Each of a toy robot's two arms is built on a servo's white plastic horn; this layer passes the horn's turning force to the arm.

- Horn: hub 7.2 mm across. Its blade is 1.5 mm thick, 5.6 mm wide at the hub and 4.4 mm at its round tip, and ends 16.5 mm from the shaft. It should stay visible.
- A backing layer, 1.5 mm thick, is taped behind and follows this outline.
- The shafts are level, 93.4 mm apart and 39 mm above the table. The arms swing independently from 10 degrees below level outward to 10 degrees above level inward, and must never touch.
- A lamp 5.8 mm across hangs midway between the shafts.
- Room outward: 53 mm from the shaft.
- Load: a 10 g flag at the hand; 0.165 N m if a child blocks the arm.
- 20,000 a year.

The horn's blade is 1.5 mm thick, so a ply of 1.5 mm E flute with a window round it ends flush and leaves the blade in view. The window follows hub and blade with 0.25 mm of play. Torque therefore goes through its edges, and the tape only holds the layers together. With the arm blocked, the blade presses with about 0.165 / 0.0143 = 12 N where its round tip begins.

The reach is 41 mm. With 2 mm corners on the 18 mm wide hand, the farthest point is 41.6 mm from the shaft. Two arms pointing inward then stay 10 mm apart, and each clears the lamp by more than 2 mm. The flag asks only 0.004 N m.

The root is 14 mm across, which leaves 3 mm of card round the hub. The piece is die-cut flat and has no handed features, so one shape serves both sides.

CAD program (FreeCAD, mm):

```python
"""Arm front. The ply whose window takes the blade, and with it the torque"""

import FreeCAD as App
import Part
from FreeCAD import Vector

T = 1.5
HORN_HUB_D = 7.2
HORN_REACH = 16.5
HORN_ROOT_W = 5.6
HORN_TIP_W = 4.4
ARM_REACH, ARM_ROOT_D, ARM_HAND_W, ARM_CORNER = 41, 14, 18, 2
ARM_PLAY = 0.25  # round the horn


def horn(play=0):
    tip = HORN_REACH - HORN_TIP_W / 2
    root, end = HORN_ROOT_W / 2 + play, HORN_TIP_W / 2 + play
    outline = Part.Wire([
        Part.LineSegment(Vector(0, root, 0), Vector(0, -root, 0)).toShape(),
        Part.LineSegment(Vector(0, -root, 0), Vector(tip, -end, 0)).toShape(),
        Part.Arc(Vector(tip, -end, 0), Vector(tip + end, 0, 0), Vector(tip, end, 0)).toShape(),
        Part.LineSegment(Vector(tip, end, 0), Vector(0, root, 0)).toShape(),
    ])
    blade = Part.Face(outline).extrude(Vector(0, 0, T))
    hub = Part.makeCylinder(HORN_HUB_D / 2 + play, T)
    return hub.fuse(blade).removeSplitter()


def arm():
    root, hand = ARM_ROOT_D / 2, ARM_HAND_W / 2
    outline = Part.Wire([
        Part.Arc(Vector(0, root, 0), Vector(-root, 0, 0), Vector(0, -root, 0)).toShape(),
        Part.LineSegment(Vector(0, -root, 0), Vector(ARM_REACH, -hand, 0)).toShape(),
        Part.LineSegment(Vector(ARM_REACH, -hand, 0), Vector(ARM_REACH, hand, 0)).toShape(),
        Part.LineSegment(Vector(ARM_REACH, hand, 0), Vector(0, root, 0)).toShape(),
    ])
    solid = Part.Face(outline).extrude(Vector(0, 0, T))
    corners = [
        e for e in solid.Edges
        if abs(e.CenterOfMass.x - ARM_REACH) < 0.01 and abs(e.CenterOfMass.z - T / 2) < 0.01
    ]
    return solid.makeFillet(ARM_CORNER, corners)


ply = arm().cut(horn(ARM_PLAY))

result = ply
Part.show(result)
```
